A toy car's left-hand mecanum wheel is made in two halves. This half faces the car and takes the drive. z runs from the wheel's mid-plane toward the car.

- Drive: a hexagon from z 10.5 to −5.5, with a 9 mm collar behind it. It is 6.5 mm across flats at the collar and tapers by 0.6 degrees a side to 6.16 mm at its end. Peak torque is 0.1 N m. The wheel slides on by hand.
- The other half's central plate lies at z −5.5, and a nut presses it toward the car.
- The other half also has four bosses, 4.6 mm across, that end at z 3.1 on a 10.6 mm radius, in line with every other roller. Screws of 2.3 × 8 mm enter them from the car's side.
- Eight rollers, 12 mm across and 21 mm long, lie on a 24 mm radius at 45 degrees, like a left-hand thread. Their 2 mm pins are 26 mm long, and this half holds one end of each. One roller may carry 34 N.
- The wheel is 60 mm across. The drive housing's boss ends at z 12.3.
- Needed: 200,000 a year.

This half has two jobs: to hold pins, and to pass torque from the hexagon to the rim. One ABS moulding does both.

A sleeve 10.4 mm across runs from z 10.2 to −5.5. It guides the hexagon over 15.7 mm, which limits wobble, and ends on the other half's plate. The nut clamps that plate on the hexagon's end; the sleeve stops 0.3 mm short of the collar, so it does not back the nut. The socket is 6.7 mm across flats just inside its chamfered mouth and narrows with the hexagon, to 6.37 mm at z −5.5. That leaves 0.2 mm of play all along, so it slides on by hand.

Round the sleeve, four wells sink the screw heads below the dish's floor. Behind each well a collar with a 4.8 mm bore fits over the other half's boss. These collars carry the torque between the halves, and the screws only clamp.

The rim is a zigzag with one flank square to each roller. Its blind pin pockets open toward the other half, so the rollers are locked in when the wheel closes, and the mould needs no slides.

The model, in FreeCAD:

```python
"""Inner flange left."""

import math

import FreeCAD as App
import Part
from FreeCAD import Vector

WHEEL_R = 30
WALL = 1.4
DRAFT = 1
RIB_DRAFT = 0.6
BLEND = WALL / 2  # of inside corners between walls
CLEAR = 2.5
HEAD_ROOM = 4.8
BOSS_D = 5
LEAD_IN = 0.3
ROLLERS, ROLLER_CIRCLE, ROLLER_ANGLE = 8, 24, 45
PIN_BORE = 2.15
ROLLER_PIN = 26
FLANGE_FACE, FLANGE_BACK, FLANGE_EDGE = 13, 5.5, 0.8
FLANGE_SHOULDER = [(23.5, FLANGE_FACE, 5), (WHEEL_R, 9)]  # the face falls away toward the teeth
TOOTH_PLAN = [(23.6, 1.6, 6), (27.3, 7.4, 4), (26.6, 12, 2.6), (20.6, 12.8, 5)]  # one tooth of the rim, round the pin of the roller on +x
TOOTH_POINT = [(18, FLANGE_BACK), (22.5, 3.8, 5), (WHEEL_R, 7.4)]  # how far the teeth reach in between the rollers
VALLEY, VALLEY_R, VALLEY_RUN, VALLEY_EDGE = (14, 6.6), 2, (1, 0.41, -0.62), 3  # the fold behind each tooth: its bottom beside the roller, and the way it runs out
NOTCH_R, NOTCH_END, NOTCH_CORNER = 6.5, 10.7, 1
DISH_R, DISH_FLOOR_R, DISH_FLOOR, DRUM_R = 17.5, 15, 7, 17
TOOTH_CORE_ANGLE, TOOTH_CORE_CIRCLE, TOOTH_CORE, TOOTH_CORE_TOP = 32.5, 19.8, (6.8, 2.8), 9.5
WHEEL_SCREWS, WHEEL_SCREW_CIRCLE, WHEEL_SCREW_SEAT = ROLLERS // 2, 10.6, 4.5  # the flanges' pockets match however the screws do
HEX, HEX_PLAY, SOCKET_D, SOCKET_END = 6.5, 0.2, 10.4, 10.2

ORIGIN, X, Y, Z = Vector(0, 0, 0), Vector(1, 0, 0), Vector(0, 1, 0), Vector(0, 0, 1)


def outline(points, inset=0):
    """A polygon; a third number rounds its corner. An inset moves the sides of a counterclockwise one inward."""
    corners = []
    for i, point in enumerate(points):
        before, here, after = (Vector(p[0], p[1], 0) for p in (points[i - 1], point, points[(i + 1) % len(points)]))
        come, go = (here - before).normalize(), (after - here).normalize()
        n1, n2 = Z.cross(come), Z.cross(go)
        here = here + (n1 + n2) * (inset / (1 + n1.dot(n2)))
        if len(point) < 3:
            corners.append((here,))
            continue
        turn = come.cross(go).z
        side = 1 if turn > 0 else -1
        radius = point[2] - side * inset
        reach = radius * abs(turn) / (1 + come.dot(go))
        start, end = here - come * reach, here + go * reach
        centre = start + n1 * (side * radius)
        middle = centre + (here - centre).normalize() * radius
        corners.append((start, middle, end))
    edges = []
    for i, corner in enumerate(corners):
        if len(corner) == 3:
            edges.append(Part.Arc(*corner).toShape())
        edges.append(Part.LineSegment(corner[-1], corners[(i + 1) % len(corners)][0]).toShape())
    return Part.Wire(edges)


def upright(points):
    """A face in the YZ plane."""
    return Part.Face(outline(points).rotated(ORIGIN, Vector(1, 1, 1), 120))


def polar(radius, degrees):
    return radius * math.cos(math.radians(degrees)), radius * math.sin(math.radians(degrees))


def pull(plan, z0, z1, draft=DRAFT):
    """A solid from z0 to z1, narrowing by the draft; plan(inset) draws its section."""
    inset = abs(z1 - z0) * math.tan(math.radians(draft))
    return Part.makeLoft([plan(0).translated(Vector(0, 0, z0)), plan(inset).translated(Vector(0, 0, z1))], True, True)


def discs(points, d, z0, z1, draft=DRAFT):
    """Round solids of diameter d from z0 to z1, narrowing by the draft."""
    height, way = abs(z1 - z0), Vector(0, 0, 1 if z1 > z0 else -1)
    if draft == 0:
        return [Part.makeCylinder(d / 2, height, Vector(x, y, z0), way) for x, y in points]
    end = d / 2 - height * math.tan(math.radians(draft))
    return [Part.makeCone(d / 2, end, height, Vector(x, y, z0), way) for x, y in points]


def turned(points):
    """Revolves a half section (r, z) about z."""
    return Part.Face(outline(points).rotated(ORIGIN, X, 90)).revolve(ORIGIN, Z, 360)


def countersink(points, d, z, way):
    """Lead-ins at z for holes of diameter d that run toward +z (1) or -z (-1)."""
    return discs(points, d + 2 * LEAD_IN, z, z + way * (LEAD_IN + 0.1), 45)


def middle_of(edge):
    return edge.valueAt((edge.FirstParameter + edge.LastParameter) / 2)


def new_edges(shape, *sources):
    """The edges of a shape where the surfaces of its sources meet."""
    old = Part.makeCompound([edge for source in sources for edge in source.Edges])
    return [edge for edge in shape.Edges if Part.Vertex(middle_of(edge)).distToShape(old)[0] > 1e-3]


CENTRE = [(0, 0)]


def roller_place(k, hand):
    """Roller k in its wheel, with its axis at 45 degrees to z."""
    turn = App.Placement(ORIGIN, App.Rotation(Z, k * 360 / ROLLERS))
    return turn * App.Placement(Vector(ROLLER_CIRCLE, 0, 0), App.Rotation(X, -hand * ROLLER_ANGLE))


def roller_room():
    """What a roller and its pin take out of a flange. It is open toward the other flange, so both draw straight."""
    seat, end = PIN_BORE / 2, ROLLER_PIN / 2 + 0.15
    pocket = upright([(-seat, NOTCH_END - 1), (-seat, end), (seat, end), (seat + end - NOTCH_END + 1, NOTCH_END - 1)])
    pocket = pocket.translated(Vector(-2, 0, 0)).extrude(Vector(4, 0, 0))
    side, mouth = seat + 0.08, seat + 3  # the pocket flares toward its mouth, where the pin comes in
    flared = [(side, -3), (side, seat), (side + 2 * LEAD_IN, mouth), (side + 2 * LEAD_IN, mouth + 2)]
    flared += [(-x, y) for x, y in reversed(flared)]
    pocket = pocket.common(pull(lambda inset: outline(flared, inset), NOTCH_END - 1.5, end + 0.5, 1.5))

    plan = outline([(-NOTCH_R, -NOTCH_R, NOTCH_R - 0.5), (12, -NOTCH_R), (12, NOTCH_R + 1), (-NOTCH_R, NOTCH_R + 1)])
    room = Part.Face(plan.translated(Vector(0, 0, -4))).extrude(Vector(0, 0, NOTCH_END + 4))
    room = room.makeFillet(NOTCH_CORNER, [
        e for e in room.Edges
        if e.CenterOfMass.z > NOTCH_END - 0.01 and (e.CenterOfMass.y < -3 or e.CenterOfMass.x < -NOTCH_R + 0.1)
    ])
    return room.fuse(pocket).removeSplitter()


def tooth_core_plan(inset):
    """A slot across the x axis."""
    length, width = TOOTH_CORE
    x, y, r = TOOTH_CORE_CIRCLE, (length - width) / 2, width / 2 - inset
    return Part.Wire([
        Part.LineSegment(Vector(x + r, -y, 0), Vector(x + r, y, 0)).toShape(),
        Part.Arc(Vector(x + r, y, 0), Vector(x, y + r, 0), Vector(x - r, y, 0)).toShape(),
        Part.LineSegment(Vector(x - r, y, 0), Vector(x - r, -y, 0)).toShape(),
        Part.Arc(Vector(x - r, -y, 0), Vector(x, -y - r, 0), Vector(x + r, -y, 0)).toShape(),
    ])


def tooth_cores():
    """The teeth's roots are cored from inside"""
    core = pull(tooth_core_plan, FLANGE_BACK - 2, TOOTH_CORE_TOP, DRAFT)
    return [core.rotated(ORIGIN, Z, TOOTH_CORE_ANGLE + k * 360 / ROLLERS) for k in range(ROLLERS)]


def rim_plan(z):
    """The rim's outline at a height; it has its nominal size at the flange's back."""
    points = [(*polar(math.hypot(x, y), math.degrees(math.atan2(y, x)) + k * 360 / ROLLERS), radius) for k in range(ROLLERS) for x, y, radius in TOOTH_PLAN]
    return outline(points, (z - FLANGE_BACK) * math.tan(math.radians(DRAFT))).translated(Vector(0, 0, z))


def flange_back():
    """Half section of what lies behind a flange's plate and teeth."""
    return [(0, 0), (0, FLANGE_BACK), *TOOTH_POINT, (WHEEL_R, 0)]


def flange_blank():
    """The flange that both halves of a right-hand wheel share: a dish whose rim is folded into a zigzag, square to each roller and then along the next."""
    (y, z), way = VALLEY, Vector(*VALLEY_RUN).normalize()
    rim = Part.makeLoft([rim_plan(1), rim_plan(FLANGE_FACE + 1)], True, True)
    valley = upright([(y, z, VALLEY_R), (y + 12.5, z + 8.8), (y - 8.8, z + 8.8)])
    valley = valley.translated(Vector(ROLLER_CIRCLE, 0, 0) + way * 6).extrude(way * -20)
    valleys = [valley.rotated(ORIGIN, Z, k * 360 / ROLLERS) for k in range(ROLLERS)]

    disc = turned([(0, 0), (WHEEL_R, 0), *reversed(FLANGE_SHOULDER), (0, FLANGE_FACE)])
    flange = disc.cut(valleys)
    flange = flange.makeFillet(VALLEY_EDGE, [
        e for e in new_edges(flange, disc, *valleys)
        if math.hypot(middle_of(e).x, middle_of(e).y) < WHEEL_R - 0.01
    ])
    folded = flange
    flange = folded.common(rim)
    flange = flange.makeFillet(FLANGE_EDGE, new_edges(flange, folded, rim))
    flange = flange.cut(turned([(0, DISH_FLOOR), (DISH_FLOOR_R, DISH_FLOOR, 1), (DISH_R, FLANGE_FACE), (DISH_R, FLANGE_FACE + 1), (0, FLANGE_FACE + 1)]))
    flange = flange.cut(turned(flange_back()))
    inner = DRUM_R - WALL
    drum = turned([(DRUM_R + 0.8, FLANGE_BACK), (DRUM_R, FLANGE_BACK, BLEND), (DRUM_R - 0.1, 0), (inner, 0), (inner - 0.1, FLANGE_BACK, BLEND), (inner - 1.2, FLANGE_BACK), (inner - 1.2, FLANGE_BACK + 0.5), (DRUM_R + 0.8, FLANGE_BACK + 0.5)])
    flange = flange.fuse(drum).removeSplitter()
    room = roller_room()
    flange = flange.cut([room.transformed(roller_place(k, 1).toMatrix()) for k in range(ROLLERS)])
    return flange.cut(tooth_cores())


WHEEL_SCREW_POINTS = [polar(WHEEL_SCREW_CIRCLE, (k + 0.5) * 360 / WHEEL_SCREWS) for k in range(WHEEL_SCREWS)]


def hexagon(flats):
    """A plan for pull, with a corner on +x."""
    points = [polar(flats / 2 / math.cos(math.radians(30)), k * 60) for k in range(6)]
    return lambda inset: outline(points, inset)


def socket_foot(flange, z):
    """The edge where the socket meets the plate at z."""
    return [
        e for e in flange.Edges
        if isinstance(e.Curve, Part.Circle)
        and abs(e.Curve.Radius - SOCKET_D / 2) < 1e-3
        and abs(e.Curve.Center.z - z) < 1e-3
    ]


def make_inner_flange_right():
    flange = flange_blank()
    flange = flange.fuse(discs(CENTRE, SOCKET_D, FLANGE_BACK, -FLANGE_BACK)).removeSplitter()
    flange = flange.makeFillet(BLEND, socket_foot(flange, FLANGE_BACK))
    flange = flange.fuse(discs(CENTRE, SOCKET_D, DISH_FLOOR, SOCKET_END)).removeSplitter()
    flange = flange.makeFillet(BLEND, socket_foot(flange, DISH_FLOOR))
    flange = flange.cut(pull(hexagon(HEX + HEX_PLAY), SOCKET_END, -FLANGE_BACK, RIB_DRAFT))
    flange = flange.cut(pull(hexagon(HEX + HEX_PLAY + 2 * LEAD_IN), SOCKET_END, SOCKET_END - LEAD_IN - 0.1, 45))
    floor = WHEEL_SCREW_SEAT - WALL  # wells sink the screws' heads, and their collars key the other flange's bosses
    flange = flange.fuse(discs(WHEEL_SCREW_POINTS, BOSS_D + 2.4, FLANGE_BACK, floor - 1.5)).removeSplitter()
    flange = flange.cut(discs(WHEEL_SCREW_POINTS, BOSS_D - 0.2, floor - 1.5, floor, 0))
    flange = flange.cut(countersink(WHEEL_SCREW_POINTS, BOSS_D - 0.2, floor - 1.5, 1))
    flange = flange.cut(discs(WHEEL_SCREW_POINTS, HEAD_ROOM + 0.2, DISH_FLOOR, WHEEL_SCREW_SEAT, DRAFT))
    return flange.cut(discs(WHEEL_SCREW_POINTS, CLEAR, floor, WHEEL_SCREW_SEAT, 0))


part = make_inner_flange_right()

result = part.mirror(ORIGIN, Y)
Part.show(result)
```
